Each hip carrier of a gait trainer slides sideways on two 31.75 mm shafts, and this part holds two wrapped bushes, 35.72 mm outside and 31.75 mm long, on one shaft in a 42 mm bore of the carrier's 12.7 mm side plate. From the plate's outer face there are 100 mm free outboard; inboard of the plate a handle post limits the radius to 25 mm. The worst cases are 3.5 kN across the shaft and a twist of 120 N m that tries to cock the part on it, and 120 are needed a year.

Twist decides the shape. The plate is only 12.7 mm thick, so the housing reaches 50 mm outboard and 60 mm inboard of its outer face. With a bush 1 mm inside each end, their middles lie 76 mm apart: 120 N m become 1.6 kN a bush, or 1.6 MPa on its projected area; 3.5 kN across the shaft give 1.8 MPa.

The part goes in from outboard. A 47 mm collar stops on the plate's face, a 42.04 mm seat presses into the 42 mm bore, and the inboard end is 41.6 mm so that it passes the bore freely and stays inside the 25 mm radius.

It is turned from 6061 bar, with seat and bore cut in one chucking, so the bushes run true to the plate. One 35.72 mm bore runs right through; its wall is 2.9 mm at the thinnest long section.

The part in CadQuery (millimetres):

```python
"""Bush housing."""

import cadquery as cq

PLATE_T = 12.7
BUSH_D, BUSH_SEAT, BUSH_OUT, BUSH_IN = 35.72, 42, 50, 60

seat, free = BUSH_SEAT + 0.04, BUSH_SEAT - 0.4  # pressed into the side plate

# (diameter, z)
profile = [(BUSH_D + 1, -BUSH_IN), (free - 2, -BUSH_IN), (free, 1 - BUSH_IN), (free, -PLATE_T - 1), (seat, -PLATE_T), (seat, 0), (47, 0), (47, 22), (43, 24),
           (43, BUSH_OUT - 1.5), (40, BUSH_OUT), (BUSH_D + 1, BUSH_OUT), (BUSH_D, BUSH_OUT - 0.5), (BUSH_D, 0.5 - BUSH_IN)]

result = (
    cq.Workplane("XZ")
    .polyline([(d / 2, z) for d, z in profile])
    .close()
    .revolve(360, (0, 0), (0, 1))
)
```
